This part closes the back of a small camera housing that tilts under a drone's nose.

- The housing's back is 96 × 38 mm with corners of 7 mm radius. Datum: its middle.
- M2.5 threads lie at (±32, 14) and (±9.5, −14), 6.5 mm deep.
- A soft gasket fills a gap of 1 mm between housing and lid.
- The gasket's outer face is 14 mm behind the tilt axis, which crosses the housing's middle lengthwise.
- As the housing turns through 105°, a hull floor 27 mm above the axis and a plate's edge 26 mm behind it must stay clear.
- Rain and salt spray; lamps inside give off about 4 W.
- It comes off for repair. 30 a year.

The lid has to press evenly on a soft gasket and stay inside a tight swing. A flat plate of 2 mm 6061-T6 does both. It is laser cut, tumbled to break the edges that hands meet, and anodised.

Its outline repeats the housing's, 96 × 38 with 7 mm corners, so nothing overhangs. With 2 mm of thickness the outer face is 16 mm behind the axis, and its long edges swing at √(16² + 19²) = 24.8 mm. That clears the hull by 2.2 mm and the plate by 1.2. A further millimetre of thickness would take about 0.7 from both.

Four 2.9 mm holes give the M2.5 screws 0.2 mm a side. An M2.5 × 8 passes lid and gap and still has 5 mm of thread.

The model, in build123d:

```python
"""Camera lid."""

from build123d import *

CAMERA_W = 96
CAMERA_H = 38
CAMERA_WALL = 2
CAMERA_CORNER = 7
LID_SCREWS = [(-32, 14), (32, 14), (-9.5, -14), (9.5, -14)]


def lid_outline():
    with BuildSketch(mode=Mode.PRIVATE) as outline:
        RectangleRounded(CAMERA_W, CAMERA_H, CAMERA_CORNER)
        with Locations(LID_SCREWS):
            Circle(2.9 / 2, mode=Mode.SUBTRACT)
    return outline.sketch


with BuildPart() as lid:
    extrude(lid_outline(), CAMERA_WALL)

result = lid.part
```
